This is the left wall of a tracked robot's welded hull. It carries two axles and three road wheels. Seen from outside, x runs to the rear from mid-hull and z up from the ground.

- Axle housings: 74 mm spigots at x ±300, z 150, each with six M6 on a 124 mm circle, the first on +x.
- Drive pillars with 12 mm pilots: (364, 93), (310, 245), (228, 98), (148, 262).
- Wheel stubs, M12: x −105, 0, 105 at z 58. One wheel may take 850 N, 51 mm outboard; a 12 mm bar behind the wall shares the moment.
- Folded hull tray, welded to the inner face: ends x ±415, floor z 72 with 42 mm corner chamfers, top z 507.
- Fuse door, 236 × 126, centred at (70, 412), with six M4 at 0 and ±109 by ±54.
- M12 charge socket (−70, 420) and vent (−120, 460).
- 25 mm carrying bars at x ±440, z 400; 850 N each.
- Stay 30 mm above ground. Wet, muddy use. 30 a year.

One flat plate can hold every axle, wheel and pillar position, so I laser-cut it from 4 mm 5052, which welds well and stands wet use. The axle bores are finished in line with the opposite wall after welding, and the pillar holes reamed from them, because heat moves the plate.

The outline stands 5 mm outside the tray's ends and 6 mm below its floor, which leaves a ledge for the weld. Along the road wheels it drops to z 38, so that 20 mm of plate lies below the stub centres and covers the bar behind.

The carrying eyes are part of the plate: 27 mm holes in ears of 26 mm radius. At 850 N the two 12.5 × 4 mm sides see 8.5 MPa. The program cuts both holes, at (±440, 400), only after it has added both ears: an ear added after its cut comes out solid, and that end can't take its carrying bar.

The fuse opening is 200 × 90 mm with 10 mm corners. That leaves the door an 18 mm seat all round, with its M4 threads tapped straight into the wall.

The part in OpenSCAD (millimetres):

```openscad
// Hull side left, seen from outside. The brief's z is y here; z runs outward through the plate from its inner face.
// SERVICE_AT and WALL_PARTS count x toward the front, so their x is negated below.

$fn = 96;
eps = 0.01;

CLEAR_6 = 6.6;
LEAD_IN = 0.5;
AXLE_X = 300;
AXLE_Z = 150;
CARCASS = 8;
GROUSER_H = 10;
ROLLER_R = 40;
ROLLER_XS = [-105, 0, 105];
ROLLER_Z = GROUSER_H + CARCASS + ROLLER_R;
HOUSING_D = 74;
HOUSING_PCD = 124;
HOUSING_SCREWS = 6;
PILOT_D = 12;
PILLARS = [[64, -57], [10, 95], [-72, -52], [-152, 112]];  // from the axle, outward and up
HULL_X = 420;
HULL_TOP = 507;
SIDE_T = 4;
BELLY_X = 415;
BELLY_Z = 72;
BELLY_CHAMFER = 42;
// for towing, lashing and a 25 mm carrying bar at each end
EYE_Z = 400;
EYE_REACH = 20;
EYE_R = 26;
EYE_D = 27;
DOOR_BORDER = 18;
// in the left wall between track and skirt, for the main fuse and the deck's plugs
SERVICE_AT = [-70, 412];
SERVICE_OPENING = [200, 90];
SERVICE_SCREWS = [for (i = [-1, 0, 1], j = [-1, 1])
    [i * (SERVICE_OPENING[0] + DOOR_BORDER) / 2, j * (SERVICE_OPENING[1] + DOOR_BORDER) / 2]];
WALL_PARTS = [
    [70, 420],   // Charge socket
    [120, 460],  // Breather
];

function polar(r, angle, about = [0, 0]) = about + r * [cos(angle), sin(angle)];

function circle_of(pcd, count, start = 0, about = [0, 0]) =
    [for (k = [0 : count - 1]) polar(pcd / 2, start + 360 * k / count, about)];

function unit(v) = v / norm(v);

// The points of corner b, between a and c, rounded to radius r.
function corner(a, b, c, r) =
    r == 0 ? [b] :
    let (
        u = unit(a - b),
        v = unit(c - b),
        h = acos(u * v) / 2,
        centre = b + unit(u + v) * r / sin(h),
        from = b + u * r / tan(h) - centre,
        start = atan2(from[1], from[0]),
        sweep = sign(cross(b - a, c - b)) * (180 - 2 * h),
        steps = ceil($fn / 8)
    )
    [for (k = [0 : steps]) polar(r, start + sweep * k / steps, centre)];

// A polygon through [x, y, corner radius].
module rounded(corners) {
    n = len(corners);
    points = [for (c = corners) [c[0], c[1]]];
    polygon([for (i = [0 : n - 1])
        each corner(points[(i + n - 1) % n], points[i], points[(i + 1) % n], corners[i][2])]);
}

module drilled(points, d) {
    for (p = points) translate(p) circle(d = d);
}

module reamed(points, d, depth) {
    for (p = points)
        translate(p)
            rotate_extrude()
                polygon([
                    [0, -eps],
                    [d / 2, -eps],
                    [d / 2, depth - LEAD_IN],
                    [d / 2 + LEAD_IN + eps, depth + eps],
                    [0, depth + eps],
                ]);
}

AXLES = [[-AXLE_X, AXLE_Z], [AXLE_X, AXLE_Z]];

// A lug that stands on the line x = BELLY_X.
module lug_outline() {
    hull() {
        translate([HULL_X + EYE_REACH, EYE_Z]) circle(r = EYE_R);
        translate([BELLY_X - 1, EYE_Z - 50]) square([1, 100]);
    }
}

door = true;

low = BELLY_Z - 6;
keel = ROLLER_Z - 20;
half = [
    [ROLLER_XS[2] + 25, keel, 15],
    [ROLLER_XS[2] + 55, low, 15],
    [HULL_X - BELLY_CHAMFER - 2, low, 10],
    [HULL_X, low + BELLY_CHAMFER + 2, 10],
    [HULL_X, HULL_TOP, 0],
];

module outline() {
    rounded(concat(half, [for (i = [len(half) - 1 : -1 : 0]) [-half[i][0], half[i][1], half[i][2]]]));
    lug_outline();
    mirror([1, 0]) lug_outline();
}

module service_door() {
    drilled([for (p = WALL_PARTS) [-p[0], p[1]]], 12.5);
    translate([-SERVICE_AT[0], SERVICE_AT[1]]) {
        offset(r = 10) square(SERVICE_OPENING - [20, 20], center = true);
        drilled(SERVICE_SCREWS, 4);
    }
}

difference() {
    linear_extrude(SIDE_T)
        difference() {
            outline();
            drilled([for (s = [-1, 1]) [s * (HULL_X + EYE_REACH), EYE_Z]], EYE_D);
            for (axle = AXLES)
                drilled(circle_of(HOUSING_PCD, HOUSING_SCREWS, 0, axle), CLEAR_6);
            drilled([for (p = PILLARS) [AXLE_X, AXLE_Z] + p], PILOT_D);
            drilled([for (x = ROLLER_XS) [x, ROLLER_Z]], 12.5);
            if (door) service_door();
        }
    reamed(AXLES, HOUSING_D, SIDE_T);
}
```
